Two endless tracks carry and drive a pool robot of 10.5 kg. Each runs round two toothed wheels. Widths are from the track's inner edge.

- Front wheel: drum radius 64.2 mm, 28 cogs. Rear wheel: drum radius 34.5 mm, 16 cogs. The axles are 300 mm apart along the floor and nominally stand 75 and 45.3 mm above it. Cogs are 2.3 mm high, 4.6 wide at the drum and 2.8 at the tip.
- Wheels fill widths 6 to 34 mm. Fixed guide edges stand at 3.5 and 36.5 mm, inside the loop. Fixed skids lie about 5 mm inside both straight runs.
- The track may be 48 mm wide at most.
- There is no tensioner. A stalled drive pulls with 46 N.
- It grips wet tile and liner without marking them, in chlorinated or salt water and sun.
- 40,000 a year. Left and right should share one tool.

Both wheels see the same pitch only if the band's middle line runs about 5.1 mm above the drums. So I give it teeth 3.3 mm high under a band 3.5 mm thick: 3.3 + 1.75 = 5.05, and the pitch is 15.5 mm on both wheels, with 61 teeth.

The free loop is 0.5% shorter than its path. The drums push the teeth out by 0.8 mm, and this keeps the band taut without a tensioner.

TPU is elastic, grips and does not mark. It must be an ether-based grade with UV stabiliser, since water breaks down the ester-based ones. It is injection moulded in one piece, in the shape it has on its wheels. The 46 N pull on 45 mm of band, on average 3.3 mm thick, is only 0.3 MPa.

TPU clings to steel, and faces drawn straight along the 45 mm width would drag on the tool as it opens. So they have a draft of 0.5 degrees each way from a parting at 20 mm, the middle of the teeth. This draws the teeth's tips back by only 0.13 mm at their ends, against the 0.8 mm by which the drums push them out. The band is 3.5 mm thick at the parting and thins to 3.1 mm at its outer edge.

Teeth lie from 5 to 35 mm, which leaves 1.5 mm to each guide. They are placed alike on both sides of the line through the axles, so the same track, turned over, fits the other side.

A tread 4.8 mm high stands over each tooth, where the band is stiff anyway. The band between them stays thin and bends round the small wheel.

The part in CadQuery (millimetres):

```python
"""Track, as it lies on the robot's left. x runs to the rear and y up from the floor; z is the width, from the track's inner edge."""

import math
import cadquery as cq

FRONT_AXLE, REAR_AXLE = (-130, 75), (170, 45.3)
FRONT_R, REAR_R = 66.7, 37  # inside of the track
TRACK_X, TRACK_WIDE, TRACK_THICK = 155, 45, 3.5
TREADS, TREAD_HIGH, TREAD_ROOT, TREAD_TIP = 61, 4.8, 8.4, 2.6  # a tooth lies under each tread
TRACK_TOOTH_HIGH, TRACK_TOOTH_ROOT, TRACK_TOOTH_TIP, TRACK_TOOTH_X = 2.5, 9, 6, (160, 190)
TRACK_STRETCH = 0.8  # the drums push the teeth out by this, which keeps the band taut
TRACK_DRAFT = math.tan(math.radians(0.5))  # each way from the parting
PARTING = sum(TRACK_TOOTH_X) / 2 - TRACK_X  # the middle of the teeth
LEVELS = (0, PARTING, TRACK_WIDE)


def polar(r, degrees, centre=(0, 0)):
    return (centre[0] + r * math.cos(math.radians(degrees)), centre[1] + r * math.sin(math.radians(degrees)))


def outline(grow=0.0, z=0.0):
    """The taut line round both wheels, grown all round."""
    front, rear = FRONT_R + grow, REAR_R + grow
    return (
        cq.Workplane("XY", origin=(0, 0, z))
        .moveTo(*polar(front, TOP_RUN, FRONT_AXLE))
        .threePointArc(polar(front, (TOP_RUN + 270) / 2, FRONT_AXLE), polar(front, 270, FRONT_AXLE))
        .lineTo(*polar(rear, 270, REAR_AXLE))
        .threePointArc(polar(rear, (TOP_RUN - 90) / 2, REAR_AXLE), polar(rear, TOP_RUN, REAR_AXLE))
        .close()
        .val()
    )


def stack(levels):
    """A solid through the outline at several levels (height, growth)."""
    return cq.Workplane(obj=cq.Solid.makeLoft([outline(grow, z) for z, grow in levels], True))


def drawn_back(z):
    """How far the draft draws a face back at one level of the width."""
    return abs(z - PARTING) * TRACK_DRAFT


TOP_RUN = 90 - math.degrees(2 * math.atan((FRONT_R - REAR_R) / (REAR_AXLE[0] - FRONT_AXLE[0])))  # direction that the upper run faces
RUN = REAR_AXLE[0] - FRONT_AXLE[0]
FRONT_BEND, REAR_BEND = FRONT_R + TRACK_THICK / 2, REAR_R + TRACK_THICK / 2  # the band keeps its length on its middle line
LEGS = [math.pi * FRONT_BEND / 2, RUN, math.radians(90 + TOP_RUN) * REAR_BEND, RUN, math.radians(180 - TOP_RUN) * FRONT_BEND]
TRACK_PITCH = sum(LEGS) / TREADS
SLANT = (TOP_RUN - 90) / 2  # of the line through both axles; the teeth lie alike on both sides of it, so that one track serves left and right
FIRST_TOOTH = TRACK_PITCH + math.radians(SLANT) * FRONT_BEND


def on_track(s):
    """Where the track's inside is, s along its middle line from its foremost point by way of the floor; local +x points outward."""
    for leg, length in enumerate(LEGS):
        if s <= length:
            break
        s -= length
    centre, r, start = [(FRONT_AXLE, FRONT_R, 180), (FRONT_AXLE, FRONT_R, 270), (REAR_AXLE, REAR_R, 270), (REAR_AXLE, REAR_R, TOP_RUN), (FRONT_AXLE, FRONT_R, TOP_RUN)][leg]
    facing = start if leg % 2 else start + math.degrees(s / (r + TRACK_THICK / 2))
    x, y = polar(s * (leg % 2), facing + 90, polar(r, facing, centre))
    return cq.Location((x, y, 0), (0, 0, 1), facing)


top, high = TRACK_THICK + TREAD_HIGH, TRACK_TOOTH_HIGH + TRACK_STRETCH


def tread_line(z):
    """The tread's outline at one level of the width."""
    back = drawn_back(z)
    up, down = [[(x - back, way * (y - back)) for x, y in ((TRACK_THICK - 0.25, TREAD_ROOT / 2), (TRACK_THICK + 1.5, 2.3), (top - 0.6, TREAD_TIP / 2))]
                for way in (-1, 1)]
    return (
        cq.Workplane("XY", origin=(0, 0, z))
        .moveTo(*up[0])
        .threePointArc(up[1], up[2])
        .threePointArc((top - back, 0), down[2])
        .threePointArc(down[1], down[0])
        .lineTo(1, down[0][1])
        .lineTo(1, up[0][1])
        .close()
        .val()
    )


def tooth_line(z):
    """The tooth's outline at one level of the width."""
    back = drawn_back(z)
    tip, root = TRACK_TOOTH_TIP / 2 - back, TRACK_TOOTH_ROOT / 2 + 0.4 - back
    return (
        cq.Workplane("XY", origin=(0, 0, z))
        .polyline([(back - high, -tip), (back + 0.8, -root), (back + 0.8, root), (back - high, tip)])
        .close()
        .val()
    )


tread = (
    cq.Workplane(obj=cq.Solid.makeLoft([tread_line(z) for z in LEVELS], True))
    .intersect(
        cq.Workplane("XY", origin=(0, 0, TRACK_WIDE / 2))
        .box(2 * top + 0.4, 2 * TREAD_ROOT, TRACK_WIDE)
        .edges("|Y")
        .fillet(4.5)
    )
    .val()
)
tooth = cq.Solid.makeLoft([tooth_line(z) for z in (TRACK_TOOTH_X[0] - TRACK_X, PARTING, TRACK_TOOTH_X[1] - TRACK_X)], True)
places = [on_track(FIRST_TOOTH + k * TRACK_PITCH) for k in range(TREADS)]
track = (
    stack([(z, TRACK_THICK - drawn_back(z)) for z in LEVELS])
    .cut(stack([(z, drawn_back(z)) for z in LEVELS]))
    .union(cq.Workplane("XY").newObject([tread.moved(place) for place in places]))
    .union(cq.Workplane("XY").newObject([tooth.moved(place) for place in places]))
)

result = track
```
